The front half of a humanoid robot's torso hides a steel column and gives the figure its chest. Take the column's axis, at the top of the plinth below, as datum. The column is 80 mm square. An 80 mm square shoulder beam crosses it at 270 mm height, and its end plates stand 164 mm to each side. The back half meets this one in the plane of the axis; its four 4.2 mm tapping screws, 58 mm to each side at heights of 45 and 195 mm, reach 13 mm past that plane. A bow tie sits at 363 mm height with its back 86 mm ahead, on a stem 15 mm thick and 14 mm long. At the top, 375 mm up, a 4 mm cable leaves 31 mm from the axis. A fruit crate stands 108 mm ahead. It sees rain, sun and the push of a hand; 20 a year.

Twenty a year don't pay for a mould of this size, so the shell is printed from PA12 powder, sanded and painted. Printing also allows ribs and bosses behind a curved skin without draft.

- **Skin:** about 3 mm, faceted with rounded creases, at most 160 mm to each side and 100 mm ahead, so it clears beam ends and crate.
- **Hold:** two 10 mm ribs straddle the column, and a 5 mm web between them bears on its front. The shell stops 0.3 mm short of the parting plane, so the screws clamp both halves on the column before their edges meet. The column needs no holes.
- **Screw bosses:** 15 mm thick, with 3.4 mm pilot holes almost 18 mm deep.
- **Openings:** 82 mm square for the beam, 1 mm clear all round, and half of an 84 mm round at the top for the cable.
- **Bow tie:** a 22 mm boss reaches out to its back, with a 15.4 mm socket 16 mm deep.

The part in CadQuery (millimetres):

```python
"""Chest shell: the front half with side = -1, the back half with side = 1; screws draw their ribs shut on the column.
The origin is on the column's axis at the ground, so the brief's height 0 is z = 975; the front looks to -x."""

import cadquery as cq

TORSO_X = 300
SHOULDER_Z = 1245
COLUMN = 80
SHELL_T, WAIST_Z, COLLAR_Z = 3, 975, 1350
TORSO_ROWS = [(WAIST_Z, 98, 155, 62, 36), (1050, 97, 151, 58, 35), (1125, 99, 154, 60, 37), (1200, 100, 160, 63, 42),
              (1262, 98, 160, 68, 42), (1305, 87, 156, 72, 38), (1333, 70, 128, 60, 30), (COLLAR_Z, 54, 72, 38, 22)]
TORSO_SCREWS = [(y, z) for y in (-58, 58) for z in (1020, 1170)]
RIB_Z = (1000, 1190)
RIB_T = 5
BOW_X = 205
BOW_Z = 1338
BOW_T = 18
BOW_STEM = 15


def span(ends):
    return ends[1] - ends[0]


def middle(ends):
    return (ends[0] + ends[1]) / 2


def eased(rows, heights):
    """Rows at the given heights, on curves that pass through the listed ones and never overshoot them."""
    rates = [[(v - u) / (b[0] - a[0]) for u, v in zip(a, b)] for a, b in zip(rows, rows[1:])]
    slopes = [rates[0], *([2 * p * q / (p + q) if p * q > 0 else 0 for p, q in zip(a, b)] for a, b in zip(rates, rates[1:])), rates[-1]]
    out = []
    for z in heights:
        k = max(i for i in range(len(rows) - 1) if rows[i][0] <= z or i == 0)
        h = rows[k + 1][0] - rows[k][0]
        t = (z - rows[k][0]) / h
        out.append([(1 + 2 * t) * (1 - t) ** 2 * a + t * (1 - t) ** 2 * h * p + t * t * (3 - 2 * t) * b + t * t * (t - 1) * h * q
                    for a, b, p, q in zip(rows[k], rows[k + 1], slopes[k], slopes[k + 1])])
    return out


def torso_section(z, depth, width, strip, flank, wall=0):
    """Chest strip, slanted facets and narrow flanks, with round creases."""
    quarter = [(depth - wall, strip - wall / 3), (flank - wall / 2, width - wall)]
    half = quarter + [(-x, y) for x, y in quarter[::-1]]
    points = half + [(-x, -y) for x, y in half]
    section = cq.Wire.makePolygon([cq.Vector(x, y, z) for x, y in points], close=True)
    return section.fillet2D(28 - wall, section.Vertices())


def torso_body(wall=0):
    heights = [*range(WAIST_Z, 1290, 35), 1290, 1306, 1320, 1331, 1339, 1345, COLLAR_Z]
    sunk = lambda z: z - wall * min(max((z - 1262) / 60, 0), 1) - (z == WAIST_Z) * bool(wall)
    sections = [torso_section(sunk(z), *row[1:], wall) for z, row in zip(heights, eased(TORSO_ROWS, heights))]
    return cq.Workplane(obj=cq.Solid.makeLoft(sections))


side = -1

room = torso_body(SHELL_T)
for z in RIB_Z:
    room = room.cut(cq.Workplane("XY", origin=(0, 0, z)).box(300, 110, 2 * RIB_T))
# a web that bears on the column between the ribs
room = room.cut(cq.Workplane("XY", origin=(0, 0, middle(RIB_Z))).box(300, RIB_T, span(RIB_Z)))
room = room.cut(cq.Workplane("YZ").pushPoints(TORSO_SCREWS).circle(7.5).extrude(150, both=True))

half_space = (
    cq.Workplane("YZ", origin=(side * 0.3, 0, middle((WAIST_Z, COLLAR_Z))))
    .rect(400, 500)
    .extrude(side * 200)
)
shell = (
    torso_body()
    .cut(room)
    .intersect(half_space)
    .cut(
        cq.Workplane("XY", origin=(0, 0, RIB_Z[0] - 10))
        .box(COLUMN, COLUMN + 1, span(RIB_Z) + 20, centered=(True, True, False))
    )
    .cut(cq.Workplane("XY", origin=(0, 0, SHOULDER_Z)).box(COLUMN + 2, 400, COLUMN + 2))
    .cut(cq.Workplane("XY", origin=(0, 0, COLLAR_Z + 1)).circle(84 / 2).extrude(-12))
    .cut(cq.Workplane("YZ").pushPoints(TORSO_SCREWS).circle(2.4 if side > 0 else 1.7).extrude(side * 18))
)
if side > 0:
    shell = shell.cut(cq.Workplane("YZ", origin=(6, 0, 0)).pushPoints(TORSO_SCREWS).circle(4.8).extrude(120))
if side < 0:  # the boss that carries the bow tie
    boss = cq.Workplane("YZ", origin=(BOW_X + BOW_T / 2 - TORSO_X, 0, BOW_Z))
    shell = (
        shell
        .union(boss.circle(BOW_STEM / 2 + 3.5).extrude(36))
        .cut(
            cq.Workplane("YZ", origin=(BOW_X + BOW_T / 2 - TORSO_X, 0, BOW_Z))
            .circle((BOW_STEM + 0.4) / 2)
            .extrude(16)
        )
    )

result = shell
```
